Two equal spur gears in a robot's wrist, module 1.5 with 21 teeth and 14 mm wide, stand 104 mm apart and must turn the same way at up to 4,840 rpm and 10 N m; the part wanted is the gear that links them, with its centre 60 mm from each. It turns on a double-row ball bearing, 12 × 28 × 12 mm, whose inner ring stands still and lies 2 to 14 mm from the inner faces of the neighbours' teeth. The greased pocket is 98 mm across and leaves 4 mm beyond the teeth's outer faces, and 11 mm within 30 mm of the gear's centre. Yearly need: 1,500.

A centre distance of 60 mm at module 1.5 means 80 teeth for the pair, so this gear has 59. Its teeth run at 8 m/s and carry 10/0.01575 = 635 N, bent both ways in each turn. I hob them in 16MnCr5 and case-harden; they stay unground. At 14 mm width the bending stress is about 635/(14 × 1.5 × 0.42) = 72 MPa.

The tip diameter is 91.5 mm, which leaves 3.25 mm to the pocket's wall. The bearing's outer ring turns with the gear under a load that stays put, so it is pressed into a bore of 27.98 mm, ground after hardening.

A 2 mm lip with a 24 mm hole stops the ring on one side. On the other, a 40 mm hub stands out by 4 mm: it gives the retaining ring's groove a place beyond the bearing, which fills the rest of the tooth width.

The model, in FreeCAD:

```python
"""Idler gear."""

import math
import FreeCAD as App
import Part
from FreeCAD import Vector

PRESS = 0.02
EDGE = 0.5  # lead-in of turned edges
BACKLASH = 0.08  # a gear; the shop can't grind teeth, so its own stay as hobbed and hardened, and run under 8 m/s

B_3001_OUTSIDE, B_3001_WIDTH = 28, 12
CLIP_28_GROOVE, CLIP_28_WIDTH = 29.4, 1.3  # a retaining ring: its groove's diameter and width
MODULE, TEETH, FACE = 1.5, 59, 14
HUB, HUB_LENGTH = 40, 4
BORE, SHOULDER = 24, 2  # the bore below the bearing, and the height of the bearing's seat


def polar(r, angle):
    return Vector(r * math.cos(math.radians(angle)), r * math.sin(math.radians(angle)), 0)


def spun(points):
    """A solid of revolution from (radius, height) about the z axis."""
    corners = [Vector(r, 0, z) for r, z in points]
    face = Part.Face(Part.makePolygon(corners + corners[:1]))
    return face.revolve(Vector(0, 0, 0), Vector(0, 0, 1), 360)


def flank(module, teeth, backlash):
    """(radius, half angle of a tooth) from root to tip, for 20 degrees of pressure angle."""
    pitch = module * teeth / 2
    base, root, tip = pitch * math.cos(math.radians(20)), pitch - 1.25 * module, pitch + module

    def involute(r):
        return math.sqrt(r * r / base**2 - 1) - math.acos(base / r)

    half = (math.pi * module / 2 - backlash) / (2 * pitch) + involute(pitch)
    radii = [root + (tip - root) * (k / 5) ** 1.4 for k in range(6)]
    return [(r, math.degrees(half - involute(r))) for r in radii]


def toothed(module, teeth, backlash):
    """A spur gear's outline, with a tooth on +x."""
    side_of, step, edges = flank(module, teeth, backlash), 360 / teeth, []
    (root, wide), (tip, land) = side_of[0], side_of[-1]
    for k in range(teeth):
        rising, falling = Part.BSplineCurve(), Part.BSplineCurve()
        rising.interpolate([polar(r, k * step - a) for r, a in side_of])
        falling.interpolate([polar(r, k * step + a) for r, a in reversed(side_of)])
        top = Part.Arc(*[polar(tip, k * step + a) for a in (-land, 0, land)])
        bottom = Part.Arc(*[polar(root, k * step + a) for a in (wide, step / 2, step - wide)])
        edges += [curve.toShape() for curve in (rising, top, falling, bottom)]
    return Part.Face(Part.Wire(edges))


height = FACE + HUB_LENGTH
rim = MODULE * (TEETH + 2) / 2 + MODULE / 2
hub, bore = HUB / 2, BORE / 2
seat = (B_3001_OUTSIDE - PRESS) / 2
groove, groove_start = CLIP_28_GROOVE / 2, SHOULDER + B_3001_WIDTH

# The half section, up its outside and down its bore
blank = spun([
    (rim, 0),
    (rim, FACE),
    (hub, FACE),
    (hub, height - EDGE),
    (hub - EDGE, height),
    (seat + EDGE, height),
    (seat, height - EDGE),
    (seat, groove_start + CLIP_28_WIDTH),
    (groove, groove_start + CLIP_28_WIDTH),
    (groove, groove_start),
    (seat, groove_start),
    (seat, SHOULDER),
    (bore + EDGE, SHOULDER),
    (bore, SHOULDER - EDGE),
    (bore, EDGE),
    (bore + EDGE, 0),
])

teeth = toothed(MODULE, TEETH, BACKLASH).translated(Vector(0, 0, -1)).extrude(Vector(0, 0, height + 2))

result = blank.common(teeth)
Part.show(result)
```
